This part closes the bottom of a square, open-topped cell for fluorescence measurements. Sizes are centred on the cell's upright axis, and the walls' feet are at height zero.

- The feet form a flat ring, 12.5 mm square outside and 10 mm square inside. Its outer corners are bevelled 0.3 mm.
- The part joins the whole ring, ends flush with the walls outside, and leaves the bore open down to the feet.
- It leads the cell into a pocket 12.65 mm square and rests on the pocket's floor. The lowest light beam passes 5.5 mm above that floor and must clear the part.
- Inside pressure reaches 3 bar. A push of 100 N can come down through one wall.
- Part and joint meet acetone, ethanol and bleach, and temperatures from -80 to 121 °C. They must not glow under ultraviolet light.
- The walls are 1.25 mm thick and expand by only 0.55 millionths per kelvin.
- 20,000 a year.

The walls' very low expansion, the solvents and the ban on glow all point to synthetic quartz glass (the kind melted from natural quartz can glow), bonded to the feet by heat with nothing between. That calls for a plain top face, polished flat within 0.2 µm, with no step or pilot.

I make it a plate 12.5 mm square and 1.25 mm thick, the same as the walls, so that all the glass heats and cools evenly. At 3 bar over the 10 mm opening, the stress at the edge of the span is about 0.31 x 0.3 x (10 / 1.25)² = 6 MPa, which is within the 7 MPa or so commonly allowed in quartz glass, and the 100 N goes straight to the floor. The beam clears the top face by 4.25 mm.

The four corners carry the walls' 0.3 mm bevels down to the foot. A 0.2 mm bevel round the underside leads the cell into its pocket. The top edges stay sharp, so the seam has its full width. The plate is diced from sheet, then ground and polished.

The model, in build123d:

```python
"""Base. Closes the tube, and is the stop on the holder's floor.
The underside is at z = 0 here, so the walls' feet are at z = WALL."""

from build123d import *

PATH = 10                 # light path, both ways
WALL = 1.25               # windows and base
BEVEL = 0.3               # upright edges
FOOT_BEVEL = 0.2          # lead-in round the underside
WIDTH = PATH + 2 * WALL   # standard cuvette, for a sprung holder of 12.65 to 13

with BuildPart() as base:
    with BuildSketch():
        Rectangle(WIDTH, WIDTH)
    extrude(amount=WALL)
    chamfer(base.edges().group_by(Axis.Z)[0], FOOT_BEVEL)
    with BuildSketch() as outline:  # the upright bevels run on through the base
        Rectangle(WIDTH, WIDTH)
        chamfer(outline.vertices(), BEVEL)
    extrude(amount=WALL, mode=Mode.INTERSECT)

result = base.part
```
